A tracked pool robot needs the outer end of a brush axle held beyond the track, by something that comes off when the track is changed.

Origin on the axle's axis at the chassis's mounting face; x outward, y away from the robot's middle, z up. Sizes in mm.

- Axle stub: 16 across, running in a bought plain bush, 18 outside and 12 long, with a 24 × 1 flange on the wheel's side of x = 0.
- Chassis: bosses for 4.2 thread-forming screws at y = −57, z = −11 and +9. Round them the face is hollow, from y = −65.9 to −48.8 and up to z = 18.7.
- Side plate: one 4.2 × 13 screw at y = −37, z = 10; its boss ends at x = 10 and seats the screw's head at x = 12. The plate's inside is at x = 13.5.
- Wheel: its flange, 68 across, turns behind the arm, between x = −3 and −1.
- Loads on the bush: 340 N toward the chassis with the drive stalled; 90 N upward when the robot is set down on one end.
- Pool water and sand.
- Quantity: 60,000 a year.

The stall load runs along the arm and presses it against its screws. The upward load bends it, so the arm is a flat plate standing on edge to that load.

I mould it in acetal, which stays true to size in water. The plate is a shallow tray: a 2.8 mm floor and a 2.2 mm rim, 6.5 mm high. It is about 39 mm deep at y = −42. There 90 N × 42 mm = 3.8 N·m gives some 5 MPa in the floor alone.

A 22.8 mm boss holds the bush. Its bore is tapered for the mould and grips only toward the outer end, with 0.06 mm of interference.

Two screws 20 mm apart let the arm tilt by their play. In the usual 4.5 mm holes they would have 0.15 mm all round, so the arm could turn by 0.3/20 and lift the axle by 0.9 mm. Its two holes are therefore 4.3 mm, which leaves 0.3 mm at the axle. A rib reaches 2.5 mm into the chassis's hollow, 0.2 mm under its upper edge. It doesn't stop the tilt: even in 4.5 mm holes its end, 7 mm from the screws, would rise only 0.1 mm and never touch. It keeps the arm from turning with the first screw as that is driven, so that the second hole stays within 1 mm of its place. A second boss takes the side plate's screw, and a short sleeve behind it covers the tip.

The part in FreeCAD (millimetres):

```python
"""Wheel arm.

Drawn where it sits in the robot: x, y and z here are the brief's y, z and x.
The axle's axis is at x = 168, y = 36, and the chassis's mounting face at z = 189.5.
"""

import FreeCAD as App
import Part
from FreeCAD import Vector
from math import asin, atan2, cos, hypot, pi, radians, sin, tan

DRAFT = 1
DEEP = 0.6  # draft of deep cores
PILOT, CLEAR, BOSS = 3.3, 4.5, 8.5  # for 4.2 thread-forming screws
PRESS = 0.06  # interference of pressed mouldings, on the diameter
ARM_X = 189.5
PLATE_X = 205.5
AXLE_Z = 36
WHEEL_Y = 168
BUSH_D = 18
BUSH_L = 12
BUSH_FLANGE = (24, 1)
ARM_SCREWS = ((111, 25), (111, 45))
PLATE_SCREW = (131, 46)


def headings(circles):
    """The direction of each tangent from one circle (u, v, r) to the next."""
    return [atan2(b[1] - a[1], b[0] - a[0]) - asin((b[2] - a[2]) / hypot(b[0] - a[0], b[1] - a[1]))
            for a, b in zip(circles, circles[1:] + circles[:1])]


def outline(circles, z=0.0, inset=0.0):
    """A closed wire at height z that runs anticlockwise round these circles, moved inward by inset."""
    ways = headings(circles)

    def touch(k, way):
        u, v, r = circles[k]
        return Vector(u + (r - inset) * sin(way), v - (r - inset) * cos(way), z)

    edges = []
    for k in range(len(circles)):
        turn = (ways[k] - ways[k - 1]) % (2 * pi)
        parts = 1 if turn < radians(150) else 2
        for part in range(parts):
            start, middle, end = [touch(k, ways[k - 1] + turn * (part + t) / parts) for t in (0, 0.5, 1)]
            edges.append(Part.Arc(start, middle, end).toShape())
        edges.append(Part.LineSegment(end, touch((k + 1) % len(circles), ways[k])).toShape())
    return Part.Wire(edges)


def taper(height, draft=DRAFT):
    return abs(height) * tan(radians(draft))


def block(circles, z0, z1, draft=DRAFT, inset=0.0):
    """An outline at z0, drawn to z1 with draft."""
    return Part.makeLoft([outline(circles, z0, inset), outline(circles, z1, inset + taper(z1 - z0, draft))], True, True)


def post(d, z0, z1, u=0.0, v=0.0, draft=DRAFT):
    """A round boss or core pin, d across at z0."""
    base, way, height = Vector(u, v, z0), Vector(0, 0, 1 if z1 > z0 else -1), abs(z1 - z0)
    if not draft:
        return Part.makeCylinder(d / 2, height, base, way)
    return Part.makeCone(d / 2, d / 2 - taper(height, draft), height, base, way)


PLATE_SCREW_X = PLATE_X - 4


def bush_seat(mouth, u=0.0, v=0.0):
    """The hole into which a bush is pressed, from the face at mouth."""
    r, deep = (BUSH_D - PRESS) / 2, BUSH_L - BUSH_FLANGE[1]
    return [
        Part.makeCone(r + 0.5, r + 0.085, 0.5, Vector(u, v, mouth)),
        Part.makeCone(r + 0.085, r, deep - 3.1, Vector(u, v, mouth + 0.5)),
        Part.makeCylinder(r, 2.6, Vector(u, v, mouth + deep - 2.6)),
    ]


STUB_X = ARM_X + BUSH_L - BUSH_FLANGE[1]  # the outer end of a wheel's stub and of its bush

y, z = PLATE_SCREW
plan = [(103, 21, 3), (122, 21, 3), (WHEEL_Y, AXLE_Z, 12.5), (126, 54, 4), (103, 53, 3)]

arm = block(plan, ARM_X, 196)
arm = arm.cut(block(plan, 196, ARM_X + 2.8, inset=2.2))
arm = arm.fuse([
    post(BUSH_D + 4.8, ARM_X + 1, STUB_X - 0.3, WHEEL_Y, AXLE_Z),
    post(BOSS, ARM_X + 1, PLATE_SCREW_X - 2, y, z),
    Part.makeBox(14.6, 2, 3.5, Vector(103.4, 52.5, ARM_X - 2.5)),  # a rib in the chassis's hollow
    post(7, ARM_X + 1, ARM_X - 1.5, y, z, 0),  # a sleeve round the tip of the side plate's screw
])
for tool in bush_seat(ARM_X, WHEEL_Y, AXLE_Z):
    arm = arm.cut(tool)
arm = arm.cut(post(PILOT + 0.1, PLATE_SCREW_X - 2, ARM_X - 2, y, z, DEEP))
for at in ARM_SCREWS:
    arm = arm.cut(post(CLEAR - 0.2, ARM_X, ARM_X + 3, *at, 0))  # close round the screws, whose play lets the arm tilt

result = arm.removeSplitter()
Part.show(result)
```
